- Top of a small outrunner motor's rotor: joins shaft, magnet ring and propeller.
- Datum: propeller's seat, heights measured down from it, in mm.
- Shaft: 2.02 where the cap is pressed on, with a 2.8 collar at 2.5 as the stop.
- Steel ring: bore 17.0, outside 18.6, upper end at 0.9. It must run true.
- Twelve magnets, 3 wide and 0.8 thick, line the ring from 2.5 downward. The cap must set their spacing and height.
- Stationary inside: stator 15 across, top at 3.0; windings between radius 4.5 and 6.6, up to 2.2.
- Propeller: 10 hub on two M2 screws, 5 apart, that enter 2.
- Thrust 4 N, torque 0.04 N m at peak, up to 60,500 rpm unloaded on a full battery. The windings need air.
- Outdoors. 24,000 a year.

At 60,500 rpm everything depends on concentricity. Bore, propeller seat and ring spigot are therefore turned in one chucking from aluminium bar, which is light and does not short the magnets' flux. A casting would need the same cuts.

The spigot is 17.02 mm, 0.02 mm tight in the steel ring, and 1.6 mm long under an 18.6 mm flange. Below it a skirt carries twelve slots, 3.05 mm wide and 0.8 mm deep. Each magnet stands in a slot against its end, so pitch and height need no jig. The skirt's 15.4 mm bore clears the stator by 0.2 mm a side.

The web is 1.5 mm thick, 0.4 mm above the windings. Six windows let air through and leave spokes about 2.7 mm wide. The centre thickens to 2.2 mm for the two M2 threads, so the screws' full 2 mm finds thread.

The shaft's 0.02 mm interference is 1% of its diameter, enough to yield the aluminium at the bore. Cap and shaft are therefore replaced together. Underside, windows, slots and threads are milled and tapped afterwards.

CAD program (CadQuery, mm):

```python
"""Bell cap. Its skirt centres the flux ring; the magnets stand against the skirt's end, between its teeth.
z points up, toward the propeller, whose seat is at z = 13.6; a depth below the seat is 13.6 - z."""

import cadquery as cq

SIDES = (-1, 1)
M2 = 2
STATOR_H = 4
STATOR_Z = 6.6
BELL_D = 18.6
CAP_FLANGE_Z = 12.7
CAP_TOP = 13.3
PROP_SEAT_Z = 13.6
RING_WALL = 0.8  # carries half a pole's flux at about 1.6 T
CAP_FLOOR_Z, CAP_BOSS_Z, CAP_BOSS_D, CAP_CHAMFER, SKIRT_BORE = 11.8, 11.4, 8.6, 0.3, 15.4  # underside; the chamfer is on the flange's upper edge
WINDOWS, WINDOW_IN, WINDOW_OUT, WINDOW_R = 6, 4.7, 7.6, 0.9
POLES = 12
MAGNET_W = 3
MAGNET_H = 5
GLUE_GAP = 0.05
MAGNET_TOP = STATOR_Z + (STATOR_H + MAGNET_H) / 2
PRESS_FIT, PRESS_LEAD = 0.02, 0.15  # shaft in cap, and cap in flux ring
RING_BORE = BELL_D - 2 * RING_WALL
CAP_SPIGOT_D = RING_BORE + PRESS_FIT
COMB_H, COMB_SLOT, COMB_D = 0.8, MAGNET_W + GLUE_GAP, RING_BORE - 0.1  # the cap's teeth between the magnets
SHAFT_D = 2
SHAFT_COLLAR_D = 2.8
PROP_SCREWS = 5


def pair(x, y):
    return [(x, side * y) for side in SIDES]


PROP_HOLES = pair(0, PROP_SCREWS / 2)


def revolved(profile):
    """A solid of revolution about z through points (radius, z)."""
    return cq.Workplane("XZ").polyline(profile).close().revolve(360, (0, 0, 0), (0, 1, 0))


r, spigot, comb, skirt, boss, nose, bore = (d / 2 for d in (BELL_D, CAP_SPIGOT_D, COMB_D, SKIRT_BORE, CAP_BOSS_D, SHAFT_COLLAR_D, SHAFT_D))
tips = MAGNET_TOP - COMB_H
cap = revolved([(bore, MAGNET_TOP + PRESS_LEAD), (bore + PRESS_LEAD, MAGNET_TOP), (nose, MAGNET_TOP), (nose, CAP_BOSS_Z), (boss, CAP_BOSS_Z), (boss, CAP_FLOOR_Z), (skirt, CAP_FLOOR_Z),
                (skirt, tips), (comb, tips), (comb, MAGNET_TOP), (spigot, MAGNET_TOP), (spigot, CAP_FLANGE_Z), (r, CAP_FLANGE_Z), (r, CAP_TOP - CAP_CHAMFER), (r - CAP_CHAMFER, CAP_TOP),
                (boss, CAP_TOP), (boss, PROP_SEAT_Z), (bore, PROP_SEAT_Z)])

slots = cq.Workplane("XY", origin=(0, 0, tips)).polarArray(skirt, 0, 360, POLES).rect(3, COMB_SLOT).extrude(COMB_H)
cap = cap.cut(slots)

window = (
    cq.Workplane("XY")
    .polyline([(WINDOW_IN, -1.1), (WINDOW_OUT - 0.5, -2.6), (WINDOW_OUT + 0.1, 0), (WINDOW_OUT - 0.5, 2.6), (WINDOW_IN, 1.1)])
    .close()
    .extrude(PROP_SEAT_Z)
    .edges("|Z and (not >X)").fillet(WINDOW_R)
    .edges("|Z and >X").fillet(4)
)
for i in range(WINDOWS):
    cap = cap.cut(window.rotate((0, 0, 0), (0, 0, 1), i * 360 / WINDOWS))

cap = cap.cut(cq.Workplane("XY").pushPoints(PROP_HOLES).circle(M2 / 2).extrude(PROP_SEAT_Z))

result = cap
```
